A pool cleaner has to notice that it has hit a wall. Design the moving part on its roof that shows, under water, whether the machine travels or stands still.

Measure from the hinge axis, which runs across the machine 4 mm above the roof. The hinge is a 3 mm pin between two lugs, 20.6 mm apart and rounded at 3.5 mm about the axis. Below it the roof has a blind well, 9.8 mm across and 25.8 mm fore and aft at its floor, 13 mm under the axis. A Hall switch sits in the dry, 21 mm under the axis. It has to see a magnet, 6 mm across, 3 mm thick and coated with epoxy, when the machine stands, and lose it when the machine travels either way at 0.3 m/s.

The part should stop at about 50° each way. Nothing may stand more than 60 mm above the roof. Chlorinated water, sand. 150,000 a year.

At rest the part must right itself with no spring, so I let water do it: a blade that floats above the hinge and a magnet that sinks below. PP is lighter than water. The blade, 44 mm wide, 31.5 high and 2.5 thick, lifts with about 3 mN at 20 mm, and the magnet pulls with about 5 mN at 9 mm. Together that is 0.11 N·mm times the sine of the lean.

At 0.3 m/s the flow turns the upright blade with over 1 N·mm, so it goes right over to its stops. Two toes beside the well meet the roof at 50°.

The magnet is moulded in, 9 mm below the axis, with its axis along the vane and about 1 mm of PP around it. Two small openings remain where the mould holds it. Its holder clears the well's floor by 1.5 mm upright and 1 mm at the closest point of its swing, and the well's sides by 0.8 mm.

The bore is 3.2 mm on the 3 mm pin, loose enough for fine sand.

CAD program (CadQuery, mm):

```python
"""Motion vane. The hinge axis is x, through the origin, and y points up; VANE_AT and ROOF are places in the whole machine."""

from math import cos, radians, sin
import cadquery as cq

SIDES = (1, -1)
WALL = 2.5
THIN = 2.0
ROOF = 183
VANE_AT, VANE_W, VANE_H, VANE_HUB, VANE_LEAN, VANE_MAGNET = (0, 134, 187), 44, 36, 20, 50, 9
VANE_WELL = (10, 26)
HINGE_R = 3.5
HINGE_PIN = 3


def vane_magnet():
    """The magnet, with its axis along the vane."""
    return make_dowel(6, 3, 0.2).translate((0, 1.5 - VANE_MAGNET, 0))


def vane_pads(z):
    """The mould holds the magnet here, from z outward."""
    pads = cq.Workplane("XY")
    for s in SIDES:
        pads.add(cq.Workplane("XY", origin=(0, -VANE_MAGNET, s * z)).circle(2.2 / 2).extrude(s * (5 - z)))
    return pads


def make_dowel(d, length, edge):
    return cq.Workplane("XZ").circle(d / 2).extrude(length).edges("%CIRCLE").chamfer(edge)


neck, a, end = HINGE_R + 1, radians(VANE_LEAN), VANE_MAGNET + 2.5
toe = (VANE_AT[2] - ROOF - THIN / 2 * cos(a)) / sin(a)  # the toes meet the roof at full lean

vane = (
    cq.Workplane("XY")
    .center(0, (neck + VANE_H) / 2)
    .rect(VANE_W, VANE_H - neck)
    .extrude(WALL / 2, both=True)
    .edges("|Z and >Y")
    .fillet(10)
)
hub = cq.Workplane("XY").center(0, neck / 2).rect(VANE_HUB, neck).extrude(WALL / 2, both=True)
stem = cq.Workplane("XY").center(0, -VANE_MAGNET / 2).rect(6, VANE_MAGNET).extrude(WALL / 2, both=True)
barrel = cq.Workplane("YZ").circle(HINGE_PIN / 2 + 1.5).extrude(VANE_HUB / 2, both=True)
vane = vane.union(hub).union(stem).union(barrel)

toe_x0, toe_x1 = VANE_WELL[0] / 2 + 1, VANE_HUB / 2
for s in SIDES:
    vane = vane.union(
        cq.Workplane("XY", origin=(s * (toe_x0 + toe_x1) / 2, 0, 0)).box(toe_x1 - toe_x0, THIN, 2 * toe)
    )

holder = (
    cq.Workplane("XY")
    .polyline([(0, 5 - end), (4.1, 5 - end), (4.1, 0.6 - end), (3.5, -end), (0, -end)])
    .close()
    .revolve(360, (0, 0, 0), (0, 1, 0))
)
vane = vane.union(holder).cut(vane_magnet())
for pad in vane_pads(2.5).vals():
    vane = vane.cut(cq.Workplane(obj=pad))
vane = vane.cut(cq.Workplane("YZ").circle((HINGE_PIN + 0.2) / 2).extrude(VANE_HUB, both=True))

result = vane
```
